The lower wheel of a floor-standing wood band saw needs a spindle that carries it overhung and drives it. Distances run forward from the rear face of the rear bearing.

1. It runs in a sealed 6205 (25 x 52 x 15 mm) at 0 to 15 mm and a 6306 (30 x 72 x 19 mm) at 61 to 80 mm. Both inner rings stay fixed on it.
2. It slides into its case from the front with both bearings on. Between them the case is at least 52 mm wide.
3. The hubs of pulley (80 to 124 mm) and wheel (124 to 164 mm) are bored 30 mm, with keyways for an 8 x 7 mm key. They must not shift.
4. The blade pulls up to 3.2 kN sideways at 138 mm. The drive gives up to 46 N m, and 675 rpm.
5. A door closes at 195 mm.
6. Wood dust surrounds it. We need 3,000 a year.

The blade's pull sets the diameter. At the middle of the front bearing it bends the spindle with 3,200 N x 67.5 mm = 216 N m, which is 81 MPa in 30 mm of C45. The spindle is turned, then ground on both seats and along the keyed length.

- **Clamping:** a 37 mm body forms the shoulder for the front bearing. A nut on the M16 end draws wheel, pulley and inner ring against it. The 30 mm length stops 2 mm inside the wheel's hub, so the nut's washer presses on the hub.
- **Rear bearing:** beside it the body steps down to 31 mm, because 37 mm would overlap the seal outside the 33.6 mm inner ring. The spindle ends 0.5 mm inside that ring, so a washer on an M8 screw can clamp it.
- **Drive:** one keyway, 70 mm long and 4 mm deep, serves both hubs. At 29.98 mm the shaft lets them slide on.

The model, in OpenSCAD:

```openscad
// Spindle. A lock nut draws wheel, pulley and front bearing against the shoulder.
// z points forward; z = 0 lies 10 mm in front of the rear face of the rear bearing.

$fn = 96;
eps = 0.01;

BLADE_Y = 128;
HUB_FRONT = 26;
BEARING_YS = [-10, 51];
BEARING_WS = [15, 19];
REAR_SHOULDER = BEARING_YS[0] + BEARING_WS[0];
SEAT_END = BEARING_YS[1] + BEARING_WS[1];
// shaft seats 6205 and 6306, keyed shaft 30
SPINDLE_D = 30;
SPINDLE_SEATS = [25.01, 30.01];
SPINDLE_FIT = 29.98;
SPINDLE_THREAD = 16;
SPINDLE_Y0 = BEARING_YS[0] + 0.5;
SPINDLE_SHOULDER = BLADE_Y + HUB_FRONT - 2;
SPINDLE_END = 182;
SPINDLE_BODY = 37;
SPINDLE_STEP = [31, 5];
SPINDLE_RELIEF = [13, 4];
KEY_W = 8;
KEY_SUNK = 4;
KEY_Y = 76;
KEY_L = 70;
END_THREAD = 19;
END_THREAD_D = 8;
END_THREAD_PITCH = 1.25;
SEAT_FILLET = 0.5;

rear = SPINDLE_SEATS[0] / 2;
front = SPINDLE_SEATS[1] / 2;
fit = SPINDLE_FIT / 2;
thread = SPINDLE_THREAD / 2;
body = SPINDLE_BODY / 2;
step = SPINDLE_STEP[0] / 2;
y0 = REAR_SHOULDER + SPINDLE_STEP[1];
y1 = BEARING_YS[1];
neck = SPINDLE_RELIEF[0] / 2;
relief = SPINDLE_SHOULDER + SPINDLE_RELIEF[1];

// Points of an arc from angle a0 to angle a1.
function arc(centre, r, a0, a1, n = 12) =
    [for (i = [0:n]) let (a = a0 + (a1 - a0) * i / n) centre + r * [cos(a), sin(a)]];

// Blind thread along +z, with its core hole that ends in the drill's point.
module tap(d, pitch, depth) {
    core = round((d - pitch + 0.01) * 10) / 10;
    core_depth = depth + 3 * pitch;
    rotate_extrude()
        polygon([
            [0, -eps], [d / 2, -eps], [d / 2, depth],
            [core / 2, depth], [core / 2, core_depth],
            [0, core_depth + core / 2 / tan(70)]
        ]);
}

module spindle_keyseat() {
    translate([SPINDLE_D / 2 - KEY_SUNK, 0, 0])
        rotate([90, 0, 90])
            linear_extrude(KEY_SUNK + eps)
                hull()
                    for (y = [KEY_Y + KEY_W / 2, KEY_Y + KEY_L - KEY_W / 2])
                        translate([0, y]) circle(d = KEY_W);
}

// Profile of (r, z), turned about z.
module turned_spindle() {
    rotate_extrude()
        polygon(concat(
            [[0, SPINDLE_Y0], [rear - 0.7, SPINDLE_Y0], [rear, SPINDLE_Y0 + 1.5]],
            arc([rear + SEAT_FILLET, REAR_SHOULDER - SEAT_FILLET], SEAT_FILLET, 180, 90),
            [[step, REAR_SHOULDER], [step, y0], [body, y0 + body - step], [body, y1]],
            arc([front + SEAT_FILLET, y1 + SEAT_FILLET], SEAT_FILLET, 270, 180),
            [
                [front, SEAT_END], [fit, SEAT_END + 1],
                [fit, SPINDLE_SHOULDER - 1.5], [fit - 0.7, SPINDLE_SHOULDER],
                [neck, SPINDLE_SHOULDER], [neck, relief], [thread, relief],
                [thread, SPINDLE_END - 1.5], [neck, SPINDLE_END], [0, SPINDLE_END]
            ]
        ));
}

difference() {
    turned_spindle();
    spindle_keyseat();
    translate([0, 0, SPINDLE_Y0])
        tap(END_THREAD_D, END_THREAD_PITCH, END_THREAD);
}
```
